This part closes the weld-power module of a robot tool changer and holds down its contact insert. Sizes are from the centre of the contact row; x points outward, and heights are from the part's underside where it lies on the gasket.

- Tub below: 88 mm wide at x = -25, widening to 116 at x = 20, then straight to a raised bar at x = 41.5. A gasket lies on its rim.
- Threadless holes for 2.9 mm tapping screws at (-28, 0), (-28, ±35.5), (15, ±52.5) and (34, ±53).
- Insert: a flange with round ends, 90 x 36 mm and 3 thick, its top at -1.25. A rubber flange 1.5 mm thick lies on it and must be squeezed.
- A rubber boot with round ends, 85.9 x 31.9 mm, must pass through.
- Contact springs push the insert up with about 65 N.
- At most 7 mm high, since the other half's module comes close above.
- 690 V, spatter, splashed water. 1,200 a year.

The lid sits beside 690 V contacts, so it should insulate and not feed a flame. At 1,200 a year a mould pays, and glass-filled PA6 of V0 grade gives the stiffness.

The plate is 3 mm thick and follows the tub, with a 0.2 mm gap to the raised bar. Three round ears, 9 mm across, carry the inner screws beyond the tub's edge. All nine screws pass through 3.2 mm holes.

The opening is 32.2 mm wide, just clear of the boot, and widens upward by 0.75 degrees for the mould. Its edge overlaps the insert's 36 mm flange by nearly 2 mm all round. There it squeezes the rubber from 1.5 to 1.25 mm, or 17%, and holds the insert against its springs. On the outer long side the brief's seven screws alone would fail to do so, for they leave 106 mm without one. The squeezed rubber pushes back with about 1 MPa, or 100 N along the 54 mm straight. That would bow the 25 mm strip beside the opening (124 mm⁴ with rim and skirt, 6,000 MPa when moist) by nearly 3 mm, so the rubber would go slack and could let water in. The lid therefore has two more screws, at (25, ±13), midway between the cable lugs. The longest span is then 41 mm. Even as a simple beam with 1.9 N/mm all along it, the strip bows only 5 x 1.9 x 41⁴ / (384 x 6,000 x 124) = 0.09 mm, which leaves the rubber over 0.15 mm of squeeze, or 10%. The tub's designer is asked for a boss under each new screw, 5.8 mm across and as high as the tub's rim, with a blind hole 2.4 mm wide and 10 mm deep. The gasket's designer is asked for a ring on each boss, 6.8 mm across with a 3.2 mm hole, or water would get in by the new holes.

A skirt 3 mm deep and 36.3 mm wide inside at its foot fits round the flange and centres lid and insert on each other. On top, a sloped rim 1.5 mm high stiffens the opening's edge. The whole stands 4.5 mm above its underside. The skirt, the outer edges and the screw holes have 0.75 degrees of draft too. The mould parts at the plate's underside, so the skirt's wall slims downward and the plate's outline shrinks upward.

The model, in OpenSCAD:

```openscad
// Weld lid. The contact row's centre is at x = 168, y = 0, and the plate's underside at z = 12.

$fn = 96;
eps = 0.01;

ledge_pitch = 8.65;
module_top = 15;
draft = 0.75;  // of all moulded walls; the mould parts at the plate's underside
weld_half = 58;
weld_rim = 12;
weld_knee = 188;
tub_x = 143;
rail_x = 209.5;
pole_x = 168;
oval_run = 54;
// The last two keep the strip beside the opening from bowing
lid_screws = [
    [140, 0],
    for (p = [[140, 35.5], [183, 52.5], [202, 53], [193, 13]], s = [-1, 1]) [p.x, s * p.y]
];
lid_ear_d = 9;
insert_wide = 36;
lid_opening = 32.2;
lid_rim_wide = 38;

plate_h = module_top - weld_rim;

function both_sides(side) = concat(
    [for (p = side) [p.x, -p.y]],
    [for (i = [len(side) - 1 : -1 : 0]) side[i]]
);

// A point of the slanted side, which keeps clear of the next module.
function weld_edge(x, inset = 0) =
    [x, weld_half - (weld_knee - x) * tan(2 * ledge_pitch) - inset / cos(2 * ledge_pitch)];

// The knee is rounded with a radius of 20, less the inset.
function weld_side(front, back, inset = 0, steps = 8) = [
    weld_edge(front, inset),
    for (i = [steps : -1 : 0])
        let (a = 90 + 2 * ledge_pitch * i / steps)
        [weld_knee + 20 * tan(ledge_pitch) + (20 - inset) * cos(a),
         weld_half - 20 + (20 - inset) * sin(a)],
    [back, weld_half - inset]
];

module plate_outline(inset = 0)
    polygon(both_sides(weld_side(tub_x + inset, rail_x - 0.2 - inset, inset)));

module plate()
    hull() {
        translate([0, 0, weld_rim])
            linear_extrude(eps) plate_outline();
        translate([0, 0, module_top - eps])
            linear_extrude(eps) plate_outline(plate_h * tan(draft));
    }

// A disc of diameter d at z that narrows upwards by the taper angle;
// under and over lengthen it along the same slope.
module disc(d, z, h, taper, under = 0, over = 0)
    translate([0, 0, z - under])
        cylinder(h = h + under + over,
                 r1 = d / 2 + under * tan(taper),
                 r2 = d / 2 - (h + over) * tan(taper));

module stadium(wide, z, h, taper, under = 0, over = 0)
    hull()
        for (s = [-1, 1])
            translate([pole_x, s * oval_run / 2, 0])
                disc(wide, z, h, taper, under, over);

module collar()
    difference() {
        stadium(insert_wide + 3.6, weld_rim - 3, 3, -draft, over = eps);
        stadium(insert_wide + 0.3, weld_rim - 3, 3, draft, under = eps, over = 2 * eps);
    }

module lid()
    difference() {
        union() {
            plate();
            for (i = [0 : 2])
                translate(lid_screws[i])
                    disc(lid_ear_d, weld_rim, plate_h, draft);
            stadium(lid_rim_wide, module_top, 1.5, 20, under = eps);
            collar();
        }
        stadium(lid_opening, weld_rim, 5, -draft, under = eps);
        for (p = lid_screws)
            translate(p)
                disc(3.2, weld_rim, plate_h, -draft, under = eps, over = eps);
    }

lid();
```
